This rotating cover joins a drone motor's magnet ring, shaft and propeller. Heights run down from its top face. The steel ring, 85.6 mm in bore and 88.6 mm outside, has its upper edge at 6 mm. The magnets inside it reach in to 41 mm radius and start at 8 mm. The shaft is 12 mm with a head on the top face, and the upper bearing's inner ring, 16 mm at its shoulder, lies at 9 mm. Fixed parts to clear are a 36 mm post ending at 7.5 mm and windings, from 28 to 39 mm radius, ending at 5 mm. The propeller sits on top with four M4 screws on a 22 mm square. It passes 5.5 N m and 225 N of lift at up to 4,000 rpm, from -10 to 40 °C. The windings need cooling air, and the rotor must be balanced after assembly. 3,600 a year.

The bell must run true and stay light, so it is turned from 6061-T6, with shaft bore and ring spigot cut in one chucking.

A 3 mm web clears the windings by 2 mm. Round the shaft it thickens to 6.7 mm, out to 20 mm radius, to give the M4 screws full threads and still clear the post by 0.8 mm. A 16 mm nose reaches down to the bearing's inner ring.

The bore is 11.97 mm, 0.03 mm tight on the shaft. The spigot is 85.7 mm, 0.1 mm tight in the ring. Aluminium shrinks more than steel: at -10 °C about 0.03 mm of that is lost. I estimate 12 N m of grip at 20 °C and over 8 N m at -10 °C, against 5.5 N m. But the limits of spigot (js7) and ring (JS7) can take 0.035 mm off the fit, which leaves about 8 N m at 20 °C and only 4 N m at -10 °C: too little. So every spigot must have retaining compound. On its 140 mm² of contact the full 5.5 N m is a shear of about 1 MPa, far below what such compounds hold. The grip is to be tested, with the loosest fit and at -10 °C too.

Twelve openings in the rim, each 14 mm wide, throw warm air outward. A groove under the web holds balancing putty.

The part in FreeCAD (millimetres):

```python
"""Bell. Z points up, and the top face lies at z = 51."""

import FreeCAD as App
import Part
from FreeCAD import Vector

BEARING = (12, 28, 8)                          # 6001
BEARING_Z = (14, 34)
INNER_SHOULDER = 16
BELL_D, RING_BORE, RING_Z = 88.6, 85.6, (20, 45)
RING_PRESS = 0.1                               # the bell's spigot (js7) in the magnet ring (JS7), on the diameter
BELL_TOP, BELL_WEB, BELL_PAD, BELL_SPIGOT, BELL_RIM = 51, 48, 44.3, 43.3, 41
BELL_PAD_RADIUS = 20
PUTTY_GROOVE = (36, 6, 1)                      # for balancing putty, to G2.5 (1.5 g mm): radius, width and depth
VENTS, VENT_WIDTH = 12, 14
SHAFT_PRESS = 0.03
CARRIER_SCREW = 11                             # four M4 on a square of 22


def turned(profile):
    """A solid of revolution: (radius, z) points about Z."""
    points = [Vector(x, 0, z) for x, z in profile]
    face = Part.Face(Part.makePolygon(points + points[:1]))
    return face.revolve(Vector(0, 0, 0), Vector(0, 0, 1), 360)


def ring(outside, bore, z0, z1):
    return turned([(bore / 2, z1), (outside / 2, z1), (outside / 2, z0), (bore / 2, z0)])


CARRIER_SCREWS = [(x, y) for x in (-CARRIER_SCREW, CARRIER_SCREW) for y in (-CARRIER_SCREW, CARRIER_SCREW)]

r, bore, spigot, nose = BELL_D / 2, (BEARING[0] - SHAFT_PRESS) / 2, (RING_BORE + RING_PRESS) / 2, BEARING_Z[1] + BEARING[2]
bell = turned([(bore + 0.4, BELL_TOP), (r - 1.2, BELL_TOP), (r, BELL_TOP - 1.2), (r, RING_Z[1]), (spigot, RING_Z[1]), (spigot, BELL_SPIGOT + 0.3), (spigot - 0.3, BELL_SPIGOT),
               (BELL_RIM, BELL_SPIGOT), (BELL_RIM, BELL_WEB), (BELL_PAD_RADIUS, BELL_WEB), (BELL_PAD_RADIUS, BELL_PAD), (INNER_SHOULDER / 2, BELL_PAD),
               (INNER_SHOULDER / 2, nose), (bore, nose), (bore, BELL_TOP - 0.4)])

vent = Part.makeBox(12, VENT_WIDTH, BELL_WEB - nose, Vector(BELL_RIM - 6, -VENT_WIDTH / 2, nose))
for i in range(VENTS):
    bell = bell.cut(vent.rotated(Vector(0, 0, 0), Vector(0, 0, 1), i * 360 / VENTS))

radius, width, depth = PUTTY_GROOVE
bell = bell.cut(ring(2 * radius + width, 2 * radius - width, BELL_WEB, BELL_WEB + depth))

for x, y in CARRIER_SCREWS:
    bell = bell.cut(Part.makeCylinder(2, BELL_TOP - BELL_PAD, Vector(x, y, BELL_PAD)))

result = bell.removeSplitter()
Part.show(result)
```
